We need the rod that joins the float of a transformer oil gauge to its crank. Take all distances from the crank's pivot.

The crank's end face is at 35 mm and the face of the float's insert at 155 mm. Each has an M8 x 1.25 thread, 14 mm deep, in line with the rod. A 4 mm locknut tightens against each face. The float's centre is at 200 mm.

The arm swings 60° either side of level in oil at up to 90 °C. When the tank is drained it falls onto its stops. Allow 50 N across the arm at the float's centre for this; nothing may bend. The sunk float has only about 1 N of lift to spare, so weight counts.

Fitters screw the arm together on site. We build 3,000 gauges a year, with one rod in each.

The dry fall decides the material. The weakest section is the M8 thread root at the crank's face, where 50 N x 165 mm / 26.6 mm³ gives 310 MPa. A general-purpose aluminium yields at about 275 MPa and would bend; 7075-T6 yields at about 500 MPa.

Steel would cost lift. This rod weighs 20 g and a steel one 57 g. The extra 37 g, centred 95 mm from the pivot, would take 0.17 N of the 1 N to spare at the float.

The rod is 8 mm bar, straightened, cut to 144 mm and threaded at both ends. That length spans the 120 mm between the faces and puts 12 mm into each 14 mm thread, so neither end bottoms before its locknut is tight. Each thread is 20 mm long: 12 mm engaged, 4 mm under the locknut and 4 mm for running the nut back. The ends have 0.5 mm chamfers to start the threads by hand.

The part in build123d (millimetres):

```python
"""Rod, along z from its crank end, which lies 23 mm from the crank's pivot."""

from build123d import *

CRANK_L = 35
ARM_L = 200
FLOAT_D = 80
ROD_D = 8
ROD_ENGAGED = 12
INSERT_PROUD = 5
INSERT_X = ARM_L - FLOAT_D / 2 - INSERT_PROUD
ROD_L = INSERT_X - CRANK_L + 2 * ROD_ENGAGED
UP = (Align.CENTER, Align.CENTER, Align.MIN)
d = ROD_D
length = ROD_L
edge = 0.5

with BuildPart() as part:
    Cylinder(d / 2, length, align=UP)
    chamfer(part.edges().filter_by(GeomType.CIRCLE), edge)

result = part.part
```
